- Closes the rod end of an air cylinder, and houses the rod's guide and seal. Distances are from its outer face, which bears on a circlip with up to 1.3 kN.
- Outside: 44 mm bore, with a 5 mm air port at 35.45 mm. The bore is wider within 4.3 mm of the port's centre. O-rings: two 41.5 x 1.5.
- Spacer tube, 40 mm inside and 43 mm outside, ends at 43.45 mm. A glass tube of 32.5 mm bore starts at 45.4 mm; it must be centred and sealed inside (O-ring 30 x 1.5) but never clamped.
- On the axis, from the front: 10 mm rod; bush 10 x 13 x 10; seal seat 15.9 x 4.5 with O-ring 13.5 x 1.5; sleeve 16 x 16, which floats 0.3 mm each way, from 17.5 mm; spring, 10.95 mm long; retainer 20 x 4; rubber buffer 22 x 12 x 4, face at 52.45 mm.
- Air must reach the chamber and the sleeve.
- Dry air, 0.7 MPa, -20 to +90 °C. 1,500 a year.

Everything here but the air drillings is concentric, so the head is turned from 6061-T6 bar, with outside and stepped bore in one chucking, then nickel plated.

The bore steps down toward the front, 20, 16.6, 16 and 13 mm, so every inner part goes in from one side. The 16.6 mm chamber gives the sleeve its 0.3 mm of float. A ramp leads the seat's O-ring into the 16 mm pocket. The rod leaves through a 10.8 mm hole.

A ring groove 4 mm wide lies under the port, so the head works at any angle. A 2.5 mm radial drilling runs from it into the seal chamber, behind the sleeve, and crosses an axial one that opens outside the buffer. That axial hole has 0.65 mm of wall to the buffer seat and 0.8 mm to the O-ring groove, which fixes its radius at 13 mm.

O-ring grooves leave 1.2 mm for the 1.5 mm cord, a squeeze of a fifth. A small barb in the seat holds the buffer.

CAD program (FreeCAD, mm):

```python
"""Front head. Its radial air hole runs on into the chamber, and so feeds the room inside the bumper."""

import FreeCAD as App
import Part
from FreeCAD import Vector
from math import radians, tan

BORE = 32.5
CARBIDE_POINT, HSS_POINT = 140, 118
EDGE = 0.3  # broken edges
LEAD = 0.5  # lead-in chamfers
PORT_FRONT = 39
CLIP_LAND = 1.8
SEAT_D = 44
CLIP_GROOVE_D = 46.5
HEAD_CLIP = dict(d=CLIP_GROOVE_D, t=1.75, back=4.2, neck=2, lug=5.6, eye=2.5, spread=24)
RING_GROOVE_W = 2
RING_EDGE = 0.15
HEAD_RING = 41.5
LINER_RING = 30
RING_STRETCH = 0.1
HEAD_D = SEAT_D - 0.1
HEAD_RECESS = CLIP_LAND + HEAD_CLIP["t"]
ROD_HOLE_D, ROD_HOLE_L, ROD_HOLE_EDGE = 10.8, 2, 0.15
GALLERY_D, GALLERY_W = 40, 4  # ring groove under the port
RING_FROM_PORT, PORT_TO_SHOULDER = 5.5, 8
PILOT_D, PILOT_L = 39.6, 1.5  # centres the spacer
SPIGOT_D, SPIGOT_L, SPIGOT_RING = BORE - 0.2, 5.5, 3  # carries the liner, and stays clear of the glass at 100 C
PORT_TO_SPIGOT = PORT_TO_SHOULDER + PILOT_L
AIR_D, AIR_R, AIR_PAST = 2.5, 13, 1.5  # drillings from gallery to chamber
BUMPER_SEAT = 2
BUMPER_SEAT_D, BARB, BARB_LAND, UNDERCUT_L = 22.2, 0.5, 0.2, 0.4  # the seat's barb keeps the bumper in
FRONT_PORT_Z = PORT_FRONT - HEAD_RECESS
FRONT_HEAD_L = FRONT_PORT_Z + PORT_TO_SPIGOT + SPIGOT_L
BUSH_D = 13
BUSH_L = 10
BUSH_SUNK = 0.5  # the seal seat shuts the bush in
POCKET_D, CHAMBER_D = 16, 16.6  # for the seal seat; for sleeve and spring
POCKET_FLOOR = ROD_HOLE_L + BUSH_L + BUSH_SUNK
SEAL_SEAT_L = 4.5
RETAINER_D = 20
RETAINER_L = 4
RETAINER_Z = FRONT_HEAD_L - BUMPER_SEAT - RETAINER_L


def turned(points):
    """A solid of revolution about the z axis, from its closed profile as (radius, z)."""
    corners = [Vector(r, 0, z) for r, z in points]
    profile = Part.Face(Part.makePolygon(corners + corners[:1]))
    return profile.revolve(Vector(0, 0, 0), Vector(0, 0, 1), 360)


def point_length(d, point=CARBIDE_POINT):
    """Length of a drill's point."""
    return d / 2 / tan(radians(point / 2))


def drill(d, depth, point=CARBIDE_POINT):
    """A blind hole down from z = 0, with the drill's point."""
    return turned([(0, 0), (0, -depth - point_length(d, point)), (d / 2, -depth), (d / 2, 0)])


def bore(d, depth, lead):
    """A flat-bottomed bore, or a thread at its major diameter, down from z = 0, with its lead-in."""
    return turned([(0, 0), (0, -depth), (d / 2, -depth), (d / 2, -lead), (d / 2 + lead, 0)])


def groove(root_d, outside_d, middle, width, edge=0):
    """The ring of metal that a groove takes, with its broken edges."""
    half = [(root_d / 2, width / 2), (outside_d / 2 - edge, width / 2), (outside_d / 2 + edge + EDGE, width / 2 + (2 * edge + EDGE if edge else 0))]
    return turned([(r, middle - z) for r, z in half] + [(r, middle + z) for r, z in reversed(half)])


def head_outline(port):
    """A head's outside as (radius, z), from the outer face over shoulder and pilot to the spigot's face."""
    shoulder, root = port + PORT_TO_SHOULDER, port + PORT_TO_SPIGOT
    tip = root + SPIGOT_L
    return [(HEAD_D / 2 - EDGE, 0), (HEAD_D / 2, EDGE), (HEAD_D / 2, shoulder - EDGE), (HEAD_D / 2 - EDGE, shoulder),
            (PILOT_D / 2, shoulder), (PILOT_D / 2, root - LEAD), (PILOT_D / 2 - LEAD, root),
            (SPIGOT_D / 2, root), (SPIGOT_D / 2, tip - LEAD), (SPIGOT_D / 2 - LEAD, tip)]


def ring_grooves(port):
    """A head's O-ring grooves as (root diameter, outside diameter, middle): on the spigot, and on each side of the port."""
    return [(LINER_RING + RING_STRETCH, SPIGOT_D, port + PORT_TO_SPIGOT + SPIGOT_RING),
            *[(HEAD_RING + RING_STRETCH, HEAD_D, port + side * RING_FROM_PORT) for side in (1, -1)]]


def bumper_seat_outline():
    """A bumper's seat as (radius, depth below the spigot's face): lead-in, barb, undercut."""
    r = BUMPER_SEAT_D / 2
    return [(r, 0), (r - BARB, BARB), (r - BARB, BARB + BARB_LAND), (r, BUMPER_SEAT - UNDERCUT_L), (r, BUMPER_SEAT)]


def pocket_outline():
    """The front head's bore as (radius, z): retainer seat, chamber, a ramp for the O-ring, pocket of the seal seat, bush seat."""
    retainer, chamber, pocket, bush, mouth = RETAINER_D / 2, CHAMBER_D / 2, POCKET_D / 2, BUSH_D / 2, RETAINER_Z + RETAINER_L
    ramp = POCKET_FLOOR + SEAL_SEAT_L
    return [(retainer + EDGE, mouth), (retainer, mouth - EDGE), (retainer, RETAINER_Z), (chamber + EDGE, RETAINER_Z), (chamber, RETAINER_Z - EDGE),
            (chamber, ramp + LEAD), (pocket, ramp - LEAD), (pocket, POCKET_FLOOR), (bush + EDGE, POCKET_FLOOR), (bush, POCKET_FLOOR - EDGE), (bush, ROD_HOLE_L)]


def head(port, air_to):
    """The head without its stepped bore and rod hole. Outer face at z = 0; the radial air hole ends at the radius air_to."""
    outline = head_outline(port)
    tip = outline[-1][1]
    part = turned([(0, 0), *outline, (0, tip)])
    for root_d, outside_d, middle in ring_grooves(port):
        part = part.cut(groove(root_d, outside_d, middle, RING_GROOVE_W, RING_EDGE))
    seat = [(r, tip - depth) for r, depth in reversed(bumper_seat_outline())]
    part = part.cut(turned([(0, tip - BUMPER_SEAT), *seat, (0, tip)]))
    # Air way: gallery under the port, a drilling inward, and one along the axis that opens outside the bumper
    part = part.cut(groove(GALLERY_D, HEAD_D, port, GALLERY_W))
    inward = drill(AIR_D, HEAD_D / 2 - air_to, HSS_POINT).rotated(Vector(0, 0, 0), Vector(0, 1, 0), 90)
    part = part.cut(inward.translated(Vector(HEAD_D / 2, 0, port)))
    along = drill(AIR_D, tip - port + AIR_PAST, HSS_POINT)
    return part.cut(along.translated(Vector(AIR_R, 0, tip)))


part = head(FRONT_PORT_Z, CHAMBER_D / 2 - LEAD)
# Seal chamber, bush seat, rod hole
part = part.cut(turned([(0, ROD_HOLE_L), *reversed(pocket_outline()), (0, FRONT_HEAD_L - BUMPER_SEAT)]))
part = part.cut(bore(ROD_HOLE_D, ROD_HOLE_L, ROD_HOLE_EDGE).rotated(Vector(0, 0, 0), Vector(1, 0, 0), 180))

result = part
Part.show(result)
```
